- Job: the large threaded opening at each pole of an upright air receiver. The top one takes the safety valve; the bottom one takes the drain valve.
- Both serve for looking inside, so at least 50 mm must stay clear.
- Fittings: ISO 228 G2 male, up to 150 Nm, some with a bonded seal that needs a flat face out to 76 mm diameter.
- Vessel: a dished wall 4 mm thick, 400 mm outside radius, with a 74.6 mm hole at the pole.
- Inside, nothing may stand above the wall, or water stays behind. The joint must leave no crevice there.
- Outside, it may stand up to 45 mm beyond the pole.
- At 11 bar a closed fitting is pushed out with 3.1 kN.
- Needed: 3,000 a year.

The flush inside decides the shape. A 74 mm spigot enters the hole by 4 mm, exactly the wall, and a shoulder of 77 mm diameter rests on the hole's edge. The back of the socket then lies level with the inside of the dish.

An inside fillet would stand proud, so the spigot has a 3 mm bevel instead. The inner weld fills it and is dressed flat. A second weld runs round the shoulder outside.

All the remaining length must stand outside: 18 mm from the shoulder, 22 mm of thread in total. The thread runs right through and clears 56.7 mm. After a 0.5 mm chamfer the 77 mm body leaves a flat seat out to 76 mm for the bonded seal.

It is P355, which welds to the vessel plate, and is turned from heavy seamless tube because the bore is so large.

The part in FreeCAD (millimetres):

```python
"""End socket. Its mouth is z = 0 and its back z = -22; the pole of the dish, outside, lies at z = -16.3."""

import FreeCAD as App
import Part
from FreeCAD import Vector

WALL = 4  # the dished wall; the spigot enters by its full thickness
BEVEL = 3  # round the spigot's inner end; the inner weld fills it
END = {"thread": 59.61, "pitch": 2.309, "d": 77, "length": 22,
       "spigot": 74, "inset": WALL, "bevel": BEVEL}  # G2 crown port and drain, with a seat of 76 for a bonded seal
CHAMFER = 0.5
size = END

stand = size["length"] - size["inset"]
coupling = Part.makeCylinder(size["d"] / 2, stand, Vector(0, 0, -stand))
spigot = Part.makeCylinder(size["spigot"] / 2, size["inset"], Vector(0, 0, -size["length"]))
coupling = coupling.fuse(spigot).removeSplitter()
bottom = [e for e in coupling.Edges if abs(e.CenterOfMass.z + size["length"]) < 1e-4]
coupling = coupling.makeChamfer(size["bevel"], bottom)
hole = Part.makeCylinder(size["thread"] / 2, size["length"] + 2, Vector(0, 0, -size["length"] - 1))
coupling = coupling.cut(hole)
top = [e for e in coupling.Edges if abs(e.CenterOfMass.z) < 1e-4]
coupling = coupling.makeChamfer(CHAMFER, top)

result = coupling
Part.show(result)
```
